Two angular-contact bearings, 17 mm outside and 12 mm wide together, sit in the bore of a motor bracket and must be held in by their outer rings. The last ring lies 1 mm below the bracket's face, and its outer ring is open inside 14.25 mm. A 9.5 mm screw collar turns through the middle. The face has M3 threads on a 16 mm square, and moving parts come within 12.5 mm of it. Thrust reaches 500 N. Ring widths vary within their tolerance, yet the rings must always be clamped. Thirty a year.

The cap has to press on the ring and never on the bracket. Its spigot is 1.5 mm high against a 1 mm recess, so the plate stands 0.5 mm off the face and clamps rings of any width within tolerance.

The spigot is 16.9 mm in diameter, which enters the 17 mm bore freely. A 14 mm hole clears the turning collar by more than 2 mm all round and keeps the pressure on the outer ring.

The plate is 23 mm square and 3 mm thick, with four 3.4 mm holes. At 500 N each M3 screw takes 125 N. With screw heads the whole stands 6.5 mm off the bracket, inside the 12.5 mm available. It is milled from 6061-T6 plate, spigot and holes in one clamping, so they stay concentric.

The model, in FreeCAD:

```python
"""Bearing cap. z = 0 is the plate's face toward the bracket, 0.5 mm off the bracket's own face; z points into the bore."""

import FreeCAD as App
import Part
from FreeCAD import Vector


def span(size, middle=0):
    return (middle - size / 2, middle + size / 2)


CLEARANCE = {2: 2.4, 2.5: 2.9, 3: 3.4, 4: 4.5, 5: 5.5, 6: 6.6}
LEAD_IN = 0.3
THRUST_BEARING, THRUST_HOLE = (6, 17, 6), 14
CAP_W, CAP_T, CAP_SPIGOT, CAP_HOLES = 23, 3, 1.5, span(16)


def disc(d, z0, z1, x=0, y=0):
    return Part.makeCylinder(d / 2, z1 - z0, Vector(x, y, z0))


cap = Part.makeBox(CAP_W, CAP_W, CAP_T, Vector(-CAP_W / 2, -CAP_W / 2, -CAP_T))
corners = [e for e in cap.Edges if abs(e.CenterOfMass.z + CAP_T / 2) < 1e-4]
cap = cap.makeFillet(2, corners)
cap = cap.fuse(disc(THRUST_BEARING[1] - 0.1, 0, CAP_SPIGOT)).removeSplitter()

# outer edges of the plate's bottom and the spigot's top
ends = [e for e in cap.Edges
        if any(abs(e.CenterOfMass.z - z) < 1e-4 for z in (-CAP_T, CAP_SPIGOT))]
cap = cap.makeChamfer(LEAD_IN, ends)

holes = [disc(THRUST_HOLE, -CAP_T, CAP_SPIGOT)]
holes += [disc(CLEARANCE[3], -CAP_T, 0, x, y) for x in CAP_HOLES for y in CAP_HOLES]
cap = cap.cut(holes)

result = cap
Part.show(result)
```
